Please design the dividing wall in a saw's coolant tank. Dirty coolant enters on one side and the pump draws from the other. Fine chips should settle before they reach the pump.

The tank is folded from 2 mm steel sheet and is 306 wide inside, with an inside bend radius of 2 at the bottom corners. Taking its underside as z = 0, the floor's upper face is at 2 and the rim at 180. When full, coolant stands about 158 deep. A chip box sits on the rim, right above the wall. Its 2 mm floor has two slots of 28 x 4, at 100 to each side of the middle, and something must locate it there. 150 tanks a year.

I make the wall from the tank's own 2 mm DC01, so that it welds in easily and takes the same powder coat. It is a flat laser-cut piece.

It fills the 306 mm width and stands on the floor. The lower corners are cut off by 3 mm to clear the tank's bends of 2. That leaves a gap of at most 1.3 mm at each corner, and the weld must close it. Cuts of 6 mm would leave a hole of about 17 mm² at each corner, up to 3.4 mm across, where sludge could creep through to the pump's side. The crest is at z = 110. Sludge creeping along the floor meets a wall 108 mm high, while the coolant has 70 mm below the rim to pass over it. With a full tank the crest is under the surface, so the wall, its corners welded shut, holds back what has sunk and not what floats. Below the crest nothing passes, so at a coolant change each side must be emptied by itself.

Two tabs rise from the crest to locate the chip box. Each starts 50 wide for stiffness and narrows to 24 at the rim. In the 28 x 4 slot that leaves 2 mm at each side and 1 mm at each face, enough to drop the box on without looking. The tabs end 14 above the rim with rounded corners.

CAD program (OpenSCAD, mm):

```openscad
// Weir. Fines settle before it; its two tabs locate the chip box.
// Drawn lying flat: y is the height above the tank's underside, z the sheet's thickness.

$fn = 96;

SHEET = 2;
TANK_W = 310;
TANK_H = 180;
WEIR_TAB_XS = [-100, 100];
CORNER_CUT = 3;  // clears the tank's inside bends of 2; the weld closes the rest

TAB_W = 24;
TAB_TOP = TANK_H + 14;
TAB_R = 8;

half = TANK_W / 2 - SHEET;
crest = TANK_H - 70;

module plate() {
    polygon([
        [CORNER_CUT - half, SHEET], [half - CORNER_CUT, SHEET], [half, SHEET + CORNER_CUT],
        [half, crest], [-half, crest], [-half, SHEET + CORNER_CUT]
    ]);
}

module tab() {
    // Flared foot
    polygon([
        [-25, crest], [25, crest],
        [TAB_W / 2, TANK_H], [-TAB_W / 2, TANK_H]
    ]);
    // Upright with rounded top corners
    hull() {
        translate([-TAB_W / 2, crest])
            square([TAB_W, SHEET]);
        for (side = [-1, 1])
            translate([side * (TAB_W / 2 - TAB_R), TAB_TOP - TAB_R])
                circle(r = TAB_R);
    }
}

linear_extrude(height = SHEET, center = true)
    union() {
        plate();
        for (x = WEIR_TAB_XS)
            translate([x, 0])
                tab();
    }
```
